This part closes a spotlight's adapter box and hangs the whole light in a track with a 14 mm slot, ledges 1.5 thick and a lip 10.5 from the middle on the live side only; it goes in along the slot, turns 90°, and must refuse the wrong way round. Heights are from the track's face and x, y from the turning axis: the box's opening is 35.6 × 31.6 and 3 deep with its corners chamfered 3.3 and its rim at -0.2, screws of 2.2 go at (10, -11) and (-10, 11) into pillars that end at -3.7, a latch 13.6 wide passes at x = 13.8 to 16.8, two live strips 0.25 × 4 need a rounded support at y = ±3.7 with their tops at 8.6 and are held down by a cap 13.5 across with a 1.6 × 6 screw at x = 3.5, and an earth strip 0.4 × 4 is screwed down at x = -10, height -2.5. Three wires of 1.5 cross a rib of the box at (-9.5, -12.5), in a notch 4.8 wide with its floor at -6.2. It carries 100 N of pull and a 25 N sideways push 186 below the face, where the track's edge is 23 from the opposite ledge's bearing; 100,000 a year, flame-retardant.

The sideways push governs: 25 × 186 / 23 is about 200 N on one ledge. I carry it on wings 11 wide and 2.5 thick, where it makes about 43 MPa at the root. That calls for glass-filled PBT, moulded with a slide under each wing.

The wings reach 10 and 12.5, so only the short one clears the lip. They leave 1.7 for the 1.5 ledge, and their lower edges are bevelled to lead on. The post is 13.4, which gives 0.3 a side in the slot.

Each live strip lies over a bead of 0.9 radius, with a pocket for its tail. The earth strip has a trough, with a boss under its screw. A fin separates the two live solder joints, and two more hold the wires down. The rear edge stands 0.5 further back than the fit needs, so that the gate's stub clears the box; the chamfered corners locate the plate.

CAD program (CadQuery, mm):

```python
"""Lid; z = 0 is the box's underside, 23.2 below the track's face."""

import math
import cadquery as cq

BODY_L = 38
BODY_W = 34
BODY_H = 23
BODY_CORNER = 4
BODY_ROUND = 1
DRAFT, PLAY, FIT = 0.6, 0.25, 0.15
RIM = 1.2
RIB = 1.6
SCREW_X = 10
SCREW_Y = 11
PILLAR_D = 4.8
PILOT_D = 1.8
RELIEF_X = -9.5
RELIEF_Y = -12.5
RELIEF_W = 4.8
RELIEF_PITCH = 3.3
FIN_T = 1.2
FIN_BOTTOM = 16.2
TRACK_SLOT = 14
LEDGE_T = 1.5
CONDUCTOR_H = 7.5
CONTACT_PRESS = 1.1
LID_T, CUP_D, CUP_FLOOR, GATE_SUNK = 3, 7, 0.5, 0.5
HEAD_SEAT_D, HEAD_SEAT_DEPTH, SCREW_CLEAR = 4.6, 2, 2.4
POST_D, POCKET_Y, DECK_T = 13.4, 5, 2.5
WING_W, WING_T, WING_GAP, WING_LEAD, WING_CORNER = 11, 2.5, 1.7, 0.5, 1.5
LIVE_WING, NEUTRAL_WING = 10, 12.5  # only the short wing clears the polarity lip
STEP_X = 2.3
STEP_H = 1
STEP_BOSS_D = 4
CAP_SCREW_L = 6
CAP_SCREW_X = 3.5
CAP_PILOT = 1.4
LID_Z = BODY_H - LID_T
GATE_X = RIM + FIT + GATE_SUNK - BODY_L / 2
TRACK_Z = BODY_H + WING_GAP - LEDGE_T
DECK_Z = TRACK_Z + CONDUCTOR_H + CONTACT_PRESS
SCREW_PLACES = [(SCREW_X, -SCREW_Y), (-SCREW_X, SCREW_Y)]
CONTACT_T = 0.25
CONTACT_W = 4
CONTACT_BEND = 0.9
BEAD_Y = 3.7
TAIL_SLANT = 4
TAIL_SLOT = 1
BEAD_Z = DECK_Z - CONTACT_T - CONTACT_BEND
EARTH_T = 0.4
EARTH_SEAT = 20.7
EARTH_TAIL_X = -13.8
EARTH_FIX_X = -10
EARTH_GROOVE_X = -4.2
EARTH_BOSS_BOTTOM = 11.5
TIP_T = 3
RAIL_X = 16.8
TIP_W = 13.6


def level(z):
    return cq.Workplane("XY", origin=(0, 0, z))


def rounded(places, length, width, radius):
    return (
        cq.Sketch()
        .push(places)
        .rect(length, width)
        .reset()
        .vertices()
        .fillet(radius)
        .reset()
    )


def plan(inset=0):
    """The adapter's outline at its top."""
    return (
        cq.Sketch()
        .rect(BODY_L - 2 * inset, BODY_W - 2 * inset)
        .vertices()
        .chamfer(BODY_CORNER - inset * (2 - math.sqrt(2)))
        .reset()
        .vertices()
        .fillet(BODY_ROUND)
        .reset()
    )


def wing(reach):
    # Points along +y; its bevel leads it onto the ledge
    outline = (
        cq.Sketch()
        .push([(0, (reach + 1) / 2)])
        .trapezoid(WING_W, reach + 1, 90 - 2 * DRAFT)
        .reset()
        .circle(reach, mode="i")
        .vertices(">Y")
        .fillet(WING_CORNER)
        .reset()
    )
    base = level(BODY_H + WING_GAP + WING_LEAD)
    blade = base.placeSketch(outline).extrude(WING_T - WING_LEAD, taper=1)
    bevel = level(BODY_H + WING_GAP + WING_LEAD).placeSketch(outline).extrude(-WING_LEAD - 0.1, taper=60)
    return blade.union(bevel)


def ledge_gaps():
    # The room under the wings, drafted toward both sides
    slope, under = math.tan(math.radians(DRAFT)), BODY_H + WING_GAP
    low = BODY_H - BODY_W * slope
    high = under + (BODY_W - TRACK_SLOT / 2) * slope
    return (
        cq.Workplane("YZ")
        .polyline([
            (0, BODY_H),
            (BODY_W, low),
            (BODY_W, high),
            (0, under - TRACK_SLOT / 2 * slope),
            (-BODY_W, high),
            (-BODY_W, low),
        ])
        .close()
        .extrude(WING_W / 2 + PLAY, both=True)
    )


def tail_pockets():
    # A pocket in the post for each live contact's tail, which bears on the foot of the wall between them
    slant = math.radians(TAIL_SLANT)
    wall = BEAD_Y - (CONTACT_BEND + CONTACT_T) / math.cos(slant) - (BEAD_Z - LID_Z) * math.tan(slant)
    middle = (POCKET_Y + wall) / 2
    pockets = rounded([(0, -middle), (0, middle)], CONTACT_W + 2 * PLAY, POCKET_Y - wall, PLAY)
    return level(LID_Z).placeSketch(pockets).extrude(DECK_Z - DECK_T - LID_Z, taper=DRAFT)


def cap_step():
    # Keys the cap to the post, and walls its screw off from the live blades
    return (
        cq.Sketch()
        .circle(POST_D / 2 - 0.1)
        .push([(STEP_X + POST_D / 2, 0)])
        .rect(POST_D, 2 * POST_D, mode="i")
        .reset()
        .push([(CAP_SCREW_X, 0)])
        .circle(STEP_BOSS_D / 2)
        .reset()
        .clean()
    )


def earth_trough(wall=0):
    # The plan of the trough in the lid, and of the groove in post and cap, that the earth contact lies in
    back = EARTH_TAIL_X - TAIL_SLOT
    return rounded(
        [((back + EARTH_GROOVE_X) / 2, 0)],
        EARTH_GROOVE_X - back + 2 * wall,
        HEAD_SEAT_D + 2 * wall,
        PLAY + wall,
    )


# Closes the body and hangs in the track
# The rear edge stands back, so the gate's vestige clears the body's rim; the corners locate the lid
outline = (
    plan(RIM + FIT)
    .push([(RAIL_X - TIP_T - PLAY + BODY_L / 4, 0)])
    .rect(BODY_L / 2, TIP_W + 2 * PLAY, mode="s")
    .reset()
    .push([(GATE_X + BODY_L / 2, 0)])
    .rect(BODY_L, BODY_W, mode="i")
    .reset()
)
lid = level(LID_Z).placeSketch(outline).extrude(LID_T, taper=1)

# Wings and post
gaps = ledge_gaps()
post = level(BODY_H - PLAY).circle(POST_D / 2).extrude(DECK_Z - BODY_H + PLAY, taper=DRAFT)
lid = (
    lid.cut(gaps)
    .union(post)
    .union(wing(LIVE_WING).cut(gaps))
    .union(wing(NEUTRAL_WING).rotate((0, 0, 0), (0, 0, 1), 180).cut(gaps))
    .union(level(DECK_Z).placeSketch(cap_step()).extrude(STEP_H, taper=2))
    .cut(
        level(DECK_Z + STEP_H)
        .center(CAP_SCREW_X, 0)
        .circle(CAP_PILOT / 2)
        .extrude(-CAP_SCREW_L, taper=DRAFT)
    )
)

# A slot for each tail, and a bead that its contact rocks on
top, slot = DECK_Z - DECK_T, BEAD_Y - CONTACT_BEND - TAIL_SLOT
tail_slot = (
    cq.Workplane("YZ")
    .moveTo(slot, top)
    .lineTo(slot + TAIL_SLOT, top)
    .lineTo(slot + TAIL_SLOT, BEAD_Z)
    .threePointArc((BEAD_Y, BEAD_Z + CONTACT_BEND), (BEAD_Y + CONTACT_BEND, BEAD_Z))
    .lineTo(POST_D, BEAD_Z)
    .lineTo(POST_D, DECK_Z)
    .lineTo(slot, DECK_Z)
    .close()
    .extrude(CONTACT_W / 2 + FIT, both=True)
)
lid = lid.cut(tail_pockets()).cut(tail_slot).cut(tail_slot.mirror("XZ"))

# A fin between the two live solder joints, and the two fins of the strain relief
joint_fin = rounded([(0, 0)], CONTACT_W + 2, FIN_T, 0.5)
relief_fins = rounded(
    [(RELIEF_X - RELIEF_PITCH, RELIEF_Y), (RELIEF_X + RELIEF_PITCH, RELIEF_Y)],
    FIN_T,
    RELIEF_W,
    0.5,
)
for fins in (joint_fin, relief_fins):
    lid = lid.union(level(LID_Z).placeSketch(fins).extrude(FIN_BOTTOM - LID_Z, taper=DRAFT))

# Trough for the earth contact, with a boss for its screw and a slot for its tail
lid = (
    lid.union(level(LID_Z).placeSketch(earth_trough(FIN_T)).extrude(EARTH_SEAT - RIB - LID_Z, taper=2))
    .union(
        level(LID_Z)
        .center(EARTH_FIX_X, 0)
        .circle(PILLAR_D / 2)
        .extrude(EARTH_BOSS_BOTTOM - LID_Z, taper=DRAFT)
    )
    .cut(level(EARTH_SEAT).placeSketch(earth_trough()).extrude(DECK_Z - EARTH_SEAT, taper=-DRAFT))
    .cut(
        level(EARTH_SEAT)
        .center(EARTH_FIX_X, 0)
        .circle(PILOT_D / 2)
        .extrude(EARTH_BOSS_BOTTOM - EARTH_SEAT, taper=DRAFT)
    )
    .cut(
        level(EARTH_SEAT)
        .center(EARTH_TAIL_X + EARTH_T / 2, 0)
        .box(2 * TAIL_SLOT, CONTACT_W + 2 * FIT, 2 * RIB)
    )
)

# Sunk screw seats
lid = lid.union(level(LID_Z).pushPoints(SCREW_PLACES).circle(CUP_D / 2).extrude(-CUP_FLOOR, taper=2))
lid = (
    lid.copyWorkplane(level(BODY_H))
    .pushPoints(SCREW_PLACES)
    .cboreHole(SCREW_CLEAR, HEAD_SEAT_D, HEAD_SEAT_DEPTH)
)

result = lid
```
